- Purpose: keep coolant and oil mist out where a signal socket is screwed to a motor's cover (IP65).
- The cover has a round recess, 23 mm across and 1.55 mm deep, with a 15 mm hole through its middle.
- The socket's flat flange closes the recess metal to metal. A 14.4 mm tail passes through the hole.
- Four M2.5 screws on a 19.8 mm square pull the flange down, outside the recess. They must be able to close the joint fully.
- The joint is static, rarely opened, and reaches about 100 °C.
- 2,000 pieces a year.

The metal faces fix the squeezed height at 1.55, so the free thickness decides the seal. Common 2 mm sheet gives 0.45 / 2 = 22% of squeeze. A sheet at the thin end, 1.74, still keeps 11%.

Rubber changes shape but not volume, so it needs somewhere to go. The ring is 15.5 inside and 21.7 outside, 362 mm³. The closed recess holds 370 mm³, and the flange can come down on metal. A ring cut to the full 23 would hold it open. Sheet over 2.04 could do the same, so its thickness is checked before cutting.

Nitrile of medium hardness resists oil and coolant and is cheap. At 100 °C it is near its limit, so its ageing should be tested. A flat ring needs no mould: a steel-rule die cuts it from sheet.

The model, in build123d:

```python
"""Feedback gasket."""

from build123d import *

GASKET_T = 2
FEEDBACK_GASKET = (15.5, 21.7)


def outline(corners, plane=Plane.XY):
    """A closed sketch through corners (x, y) or (x, y, corner radius)."""
    if sum(a[0] * b[1] - a[1] * b[0] for a, b in zip(corners, [*corners[1:], corners[0]])) < 0:
        corners = corners[::-1]
    with BuildSketch(plane) as sketch:
        Polygon(*[c[:2] for c in corners], align=None)
        for radius in sorted({c[2] for c in corners if len(c) > 2}):
            spots = [Vector(c[:2]) for c in corners if len(c) > 2 and c[2] == radius]
            fillet([v for v in sketch.vertices() if any((Vector(v) - s).length < 1e-4 for s in spots)], radius)
    return sketch.sketch


def half_section(corners):
    """Half of a round piece's section: corners (radius, z)."""
    return outline(corners, Plane.XZ)


def ring_section(bore, outside, z0, z1, edge=0):
    a, b = bore / 2, outside / 2
    if not edge:
        return half_section([(a, z0), (b, z0), (b, z1), (a, z1)])
    return half_section([(a + edge, z0), (b - edge, z0), (b, z0 + edge), (b, z1 - edge), (b - edge, z1), (a + edge, z1), (a, z1 - edge), (a, z0 + edge)])


with BuildPart() as gasket:
    revolve(ring_section(*FEEDBACK_GASKET, 0, GASKET_T), Axis.Z)

result = gasket.part
```
